- Four of these push up a centrifuge's lid when it is unlatched. Two of them also tell a switch that the lid is down. All are to be alike.
- Datum: top of a fixed tray, z=0, mm. The pin moves along z.
- Tray: 3 thick, with a hole of 3.5.
- Spring: stands on the tray round the pin; 5 outside, 4 inside; 7.1 long and 2.6 N with the lid shut.
- Case above: guide hole 3.7 at its top, z=17.6, slightly wider below; its lower end, at z=11.6, is to stop the pin after 3 of rise.
- Lid's edge, shut: z=18.
- Switch plunger under the tray: free at z=−5.2, trips after 0.8, bottoms after 2.1. It must be free when the pin is up.
- Dry sliding; some alcohol. 12,000 a year.

The pin is a collar with a stem each way, moulded in acetal because it slides dry in two plastic holes. The mould parts at the collar, and each stem tapers away from it by 0.5° a side.

The collar is 6 across and 1.5 thick. Its underside takes the spring at z=7.1, and its top meets the case after 3 of rise. The upper stem, 3.2 at its tip, just reaches the shut lid and is rounded where the lid's edge rubs.

The lower stem is 3 at its tip and ends at z=−6.9. This presses the switch by 1.7, which is 0.9 past its trip and 0.4 short of its end. With the pin up, the stem stands 1.3 clear of the plunger and still reaches through the tray, so it stays guided.

The model, in OpenSCAD:

```openscad
// Lid pin. Built from the underside of its collar.

$fn = 96;

RIM = 193;
LID_GAP = 0.4;
PIN_D = 3.4;
PIN_COLLAR_Z = 182.5;
PIN_END = 168.5;
PIN_STEM = 3;
PIN_DRAFT = 0.5;

COLLAR_R = 3;
COLLAR_H = 1.5;
TIP_FILLET = 1.2;
END_CHAMFER = 0.5;

top = RIM + LID_GAP - PIN_COLLAR_Z;
bottom = PIN_END - PIN_COLLAR_Z;
top_r = (PIN_D - 0.2) / 2;
stem_r = PIN_STEM / 2;

// Centre of the tip's fillet, tangent to the drafted side and the flat top
fillet_x = top_r - TIP_FILLET * (1 - sin(PIN_DRAFT)) / cos(PIN_DRAFT);
fillet_z = top - TIP_FILLET;
fillet_steps = 24;

// Radius of a round post at z, r at its tip and wider toward its root
function post_r(r, tip, z) = r + abs(tip - z) * tan(PIN_DRAFT);

rotate_extrude()
    polygon(concat(
        [
            // stem, chamfered at its end
            [0, bottom],
            [stem_r - END_CHAMFER, bottom],
            [stem_r + END_CHAMFER * sin(PIN_DRAFT), bottom + END_CHAMFER * cos(PIN_DRAFT)],
            [post_r(stem_r, bottom, 0), 0],
            // collar
            [COLLAR_R, 0],
            [COLLAR_R, COLLAR_H],
            [post_r(top_r, top, COLLAR_H), COLLAR_H]
        ],
        // rounded tip
        [
            for (i = [0 : fillet_steps])
                let (a = PIN_DRAFT + (90 - PIN_DRAFT) * i / fillet_steps)
                [fillet_x + TIP_FILLET * cos(a), fillet_z + TIP_FILLET * sin(a)]
        ],
        [[0, top]]
    ));
```
